Two identical latches, side by side on one hub, hold a breaker's closing toggle until a release shaft lets them go.

Datum: the hub's axis; y to the rear, z up.
- Hub spigot: 14, pressed in.
- Toggle pin: 6, pressed in, at (-11.3, -39.4) when latched. It pulls each latch with up to 200 N.
- Release shaft: 10 in diameter, at (-2.4, 68.3), cut to half round. The latch bears on its round back and passes when it turns.
- Released, the latch swings 33°. A spring on a 4 mm pin, at (1.8, 23.9) when latched, brings it back.
- Returning, it must run 0.7° past the release shaft, onto a fixed 8 mm bar at (37, 51).
- Room across: 3.4, between a cam and a link.
- 4,000 a year; the holding edge must not wear.

The outline has to join five points in one plane, and only 3.4 mm is free across. A flat plate 3 thick does it, laser-cut, with no press tool at 4,000 a year.

The blade ends in an arc of radius 68 about the hub. The release shaft's axis is 68.3 away, so the corner bears on its round back just below that axis, and slips through once the half-round cut turns towards it. The blade's back is a straight edge that lies flat along the 8 mm bar. It is placed so that the corner stands 0.7° past the holding point, 0.8 mm clear of the shaft, which can then spring back freely.

Below the hub an arm runs out to the toggle pin, with 5 mm of steel round both holes. The steel is 16MnCr5, case-hardened to 58 HRC and 0.4 deep, so the edge resists wear while 2.2 mm of tough core remains. Seats for hub and pin are ground afterwards.

CAD program (CadQuery, mm):

```python
"""Trip latch. One of two, astride the drive cam. Its blade runs on under the trip shaft, which stays turned until the latch has reset; the blade's back lies on the back stop.

Drawn about the hub's axis, with x to the rear (the brief's y) and y up (its z), as it stands reset: 0.7° past latched.
The constants' places count from the breaker's own datum, where the hub's axis is at (26, 268)."""

import math
import cadquery as cq


def polar(centre, radius, angle):
    return (centre[0] + radius * math.cos(math.radians(angle)), centre[1] + radius * math.sin(math.radians(angle)))


def heading(a, b):
    return math.degrees(math.atan2(b[1] - a[1], b[0] - a[0])) % 360


def seen_from(origin, point):
    return (point[0] - origin[0], point[1] - origin[1])


O = (0, 0)
LATCH_SHAFT = (26, 268)
TRIP_ARM = 41
TRIP_OVERTRAVEL, BACK_STOP, BACK_STOP_D = 0.7, (63, 319), 8  # reset, the trip latch lies on its back stop, with its blade 0.8 clear of the trip shaft
GUIDE_PIN = polar(LATCH_SHAFT, TRIP_ARM, 254 - TRIP_OVERTRAVEL)
LINK_T = 3
TRIP_LATCH_R = 68
TRIP_SHAFT = polar(LATCH_SHAFT, TRIP_LATCH_R + 0.3, 92)
TRIP_LATCH_HOOK = polar(LATCH_SHAFT, 24, 85)


def arm(a, radius_a, b, radius_b):
    """Two rounds and the tangents between them: a link, a lever or a slot."""
    way, flank = heading(a, b), math.degrees(math.acos((radius_a - radius_b) / math.dist(a, b)))
    near = [polar(a, radius_a, way + turn) for turn in (flank, 180, -flank)]
    far = [polar(b, radius_b, way + turn) for turn in (-flank, 0, flank)]
    return (
        cq.Workplane("XY")
        .moveTo(*near[0])
        .threePointArc(near[1], near[2])
        .lineTo(*far[0])
        .threePointArc(far[1], far[2])
        .close()
    )


def latch_edge(release_shaft, radius, side):
    """The way from the latch shaft to a latch's corner, which bears on the round back of its release shaft."""
    reach = math.dist(LATCH_SHAFT, release_shaft)
    return heading(LATCH_SHAFT, release_shaft) + side * math.degrees(math.acos((reach**2 + radius**2 - 5**2) / (2 * reach * radius)))


edge, eye = latch_edge(TRIP_SHAFT, TRIP_LATCH_R, -1) - TRIP_OVERTRAVEL, seen_from(LATCH_SHAFT, GUIDE_PIN)
slope = 40
seat = polar(seen_from(LATCH_SHAFT, BACK_STOP), BACK_STOP_D / 2, slope + 90)
bend = polar(seat, -20, slope)

blade = (
    cq.Workplane("XY")
    .polyline([(-8, 0), (9, -3), bend, polar(seat, 16, slope), polar(O, 80, edge), polar(O, 45, edge)])
    .close()
    .extrude(LINK_T / 2, both=True)
    .edges(cq.selectors.NearestToPointSelector((*bend, 0)))
    .fillet(15)
    .intersect(cq.Workplane("XY").circle(TRIP_LATCH_R).extrude(LINK_T / 2, both=True))
)

latch = (
    blade.union(arm(O, 12, eye, 8).extrude(LINK_T / 2, both=True))
    .faces(">Z")
    .workplane(origin=(0, 0, 0))
    .pushPoints([O])
    .hole(14)
    .pushPoints([eye])
    .hole(6)
    .pushPoints([seen_from(LATCH_SHAFT, TRIP_LATCH_HOOK)])
    .hole(4)
)

result = latch
```
